A delivery robot looks ahead with a depth camera that hangs below its deck. Design what holds it.

- Datum: the deck's underside, and the vertical plane of the camera's back.
- Camera: 88 × 20 × 20 mm, 60 g, axis 62 mm below the deck, facing forward. Its back has two M3 threads, 60 mm apart and 6 mm deep, and a 4 mm lead in the middle.
- Deck: two M4 threads at ±40 mm, 15 mm behind the plane.
- Two M3 screws of another sensor have their 5.7 mm heads on the deck's underside at ±22 mm, 14 mm behind the plane. They must stay free.
- A fitter's pull of 20 N on the lead must not turn the camera by more than half a degree.
- One per robot, 300 a year.

An angle does this: a foot under the deck and an upright behind the camera. It is laser cut from steel sheet, bent once and powder coated.

The camera's weight is nothing to the sheet, so its aim decides the thickness. A pull of 20 N, 62 mm down, turns an upright 100 wide and 2 mm thick by 0.16°. With some give in the foot it is about 0.2°. Sheet of 1 mm would bend eight times as far and miss the half degree.

The width of 100 lets the foot's holes stand at ±40 with metal round them and backs the whole camera. The upright ends 73 mm down, 11 mm below the camera's axis. A 14 mm hole passes the lead, and two 3.4 mm holes at 60 mm take the camera's screws.

The foot is 24 deep. Two 8 mm holes in it clear the other sensor's screw heads by more than 1 mm all round, so the foot lies flat. Free corners have 3 mm radii.

The part in CadQuery (millimetres):

```python
"""Camera bracket, drawn upside down: z = 0 is the deck's underside and z points down; y = 0 is the plane of the camera's back and y points to the rear."""

import cadquery as cq

CLEAR = {3: 3.4, 4: 4.5, 5: 5.5, 6: 6.6, 10: 10.5}  # clearance holes
SHEET = 2  # bent at an inner radius of one thickness


def mirrored(*points):
    return [(s * x, y) for x, y in points for s in (1, -1)]


def quartered(x, y):
    return mirrored((x, -y), (x, y))


PLATE_T = 4
DECK_TOP = 252
DECK_Z = DECK_TOP - PLATE_T
CAMERA_Z = 186
CAMERA_BODY, CAMERA_FACE, CAMERA_SCREWS = (88, 20, 20), 221, 60
CAMERA_BACK = CAMERA_FACE - CAMERA_BODY[2]
CAMERA_BRACKET_W, CAMERA_FOOT, CAMERA_FOOT_HOLES = 100, 24, mirrored((40, 15))
SCANNER_Y = -165
SCANNER_SCREWS = 44


def shifted(points, x=0, y=0):
    return [(u + x, v + y) for u, v in points]


SCANNER_HOLES = quartered(SCANNER_SCREWS / 2, SCANNER_SCREWS / 2)


def angle_bracket(width, height, foot, foot_holes):
    """An upright with its front on y = 0 and a foot on z = 0 that reaches to y = foot."""
    return (
        cq.Workplane("YZ")
        .polyline([(0, 0), (foot, 0), (foot, SHEET), (SHEET, SHEET), (SHEET, height), (0, height)])
        .close()
        .extrude(width / 2, both=True)
        .edges(cq.selectors.NearestToPointSelector((0, SHEET, SHEET)))
        .fillet(SHEET)
        .edges("|X and <Y and <Z")
        .fillet(2 * SHEET)
        .edges("(|Y and >Z) or (|Z and >Y)")
        .fillet(3)
        .copyWorkplane(cq.Workplane("XY"))
        .pushPoints(foot_holes)
        .circle(CLEAR[4] / 2)
        .cutBlind(SHEET)
    )


def sensor_bracket(width, axis_z, foot, foot_holes, pitch, port):
    return (
        angle_bracket(width, axis_z + 11, foot, foot_holes)
        .copyWorkplane(cq.Workplane("XZ", origin=(0, 0, axis_z)))
        .circle(port / 2)
        .rarray(pitch, 1, 2, 1)
        .circle(CLEAR[3] / 2)
        .cutBlind(-SHEET)
    )


result = (
    sensor_bracket(CAMERA_BRACKET_W, DECK_Z - CAMERA_Z, CAMERA_FOOT, CAMERA_FOOT_HOLES, CAMERA_SCREWS, 14)
    .copyWorkplane(cq.Workplane("XY"))
    .pushPoints(shifted(SCANNER_HOLES[:2], y=SCANNER_Y + CAMERA_BACK))  # round the heads of the scanner's screws
    .circle(4)
    .cutBlind(SHEET)
)
```
